A freestanding palletizing robot has a cross beam under the front of its base, with a removable outrigger at each end. This part joins beam and outrigger. One design must serve left and right.

Distances are from the machine's centreline:
- The beam, 60 wide x 50 mm high, ends at 430 mm. Its underside is level with the outrigger's.
- The deck plate above the beam ends at 370 mm.
- The outrigger, a 60 x 60 mm tube, starts at 435 mm and slides in from outside.
- Three M6 screws enter it from the front, at 462, 512 and 562 mm. Its side walls are tapped, 31 mm above its underside.
- An M16 levelling foot screws up into the outrigger at 600 mm. Its lock nut, 24 mm across flats, tightens against this part from below.
- The outer foot, at 1,145 mm, pushes up with 2 kN. The inner foot may hang clear.
- Indoor floor, damp cleaning.
- 600 a year.

The part has to hold a 60 mm square tube and take its bending into the beam, so a larger square tube does the job, with one packer. I saw it from 70 x 70 x 4 mm hollow section in S235, which welds to the beam. The 62 mm inside leaves the outrigger 2 mm of play. Over the 50 mm high beam it leaves 12 mm, so a steel packer, 40 wide, 12 high and 30 mm long, is welded in there to tie the upper wall to the beam.

It runs from 400 to 650 mm. That gives 30 mm over the beam for welding, 30 mm clear of the deck, and 215 mm of grip on the outrigger. With only the outer foot on the ground, the moment at the beam's end is 2,000 x 0.715 = 1,430 N·m. On a section modulus of about 20,600 mm³ that is 69 MPa, well below the steel's 235.

The three 6.6 mm screw holes go through both side walls, so the same piece fits either side. A 19 mm hole in the lower wall passes the M16 stem and still leaves the lock nut a seat.

CAD program (FreeCAD, mm):

```python
"""Outrigger sleeve. It lies along z, from its inner end at z = 0, which is 400 mm from the machine's centreline; y is up."""

import FreeCAD as App
import Part
from FreeCAD import Vector

CLEAR = {3: 3.4, 4: 4.5, 5: 5.5, 6: 6.6, 8: 9, 10: 11, 12: 13.5, 16: 17.5}
SLEEVE_W, SLEEVE_WALL, SLEEVE_Y = 70, 4, (400, 650)
OUTRIGGER_SCREWS = (462, 512, 562)
INNER_FOOT_Y = 600


def rounded_bar(w, h, r, z, length):
    """A bar along z, centred on the z axis, with its four long edges rounded."""
    bar = Part.makeBox(w, h, length, Vector(-w / 2, -h / 2, z))
    return bar.makeFillet(r, [e for e in bar.Edges if e.BoundBox.ZLength > length / 2])


def drilled(at, along, d, depth):
    """The tool for a through hole; it runs 0.5 mm past both ends."""
    at, along = Vector(*at), Vector(*along)
    return Part.makeCylinder(d / 2, depth + 1, at - along * 0.5, along)


def sleeve_holes():
    return ([drilled((SLEEVE_W / 2, 0, y - SLEEVE_Y[0]), (-1, 0, 0), CLEAR[6], SLEEVE_W) for y in OUTRIGGER_SCREWS]
            + [drilled((0, -SLEEVE_W / 2, INNER_FOOT_Y - SLEEVE_Y[0]), (0, 1, 0), 19, SLEEVE_WALL)])


w = SLEEVE_W
h = SLEEVE_W
wall = SLEEVE_WALL
length = SLEEVE_Y[1] - SLEEVE_Y[0]
holes = sleeve_holes()

tube = rounded_bar(w, h, 2 * wall, 0, length)
tube = tube.cut(rounded_bar(w - 2 * wall, h - 2 * wall, wall, -1, length + 2))
for hole in holes:
    tube = tube.cut(hole)

result = tube
Part.show(result)
```
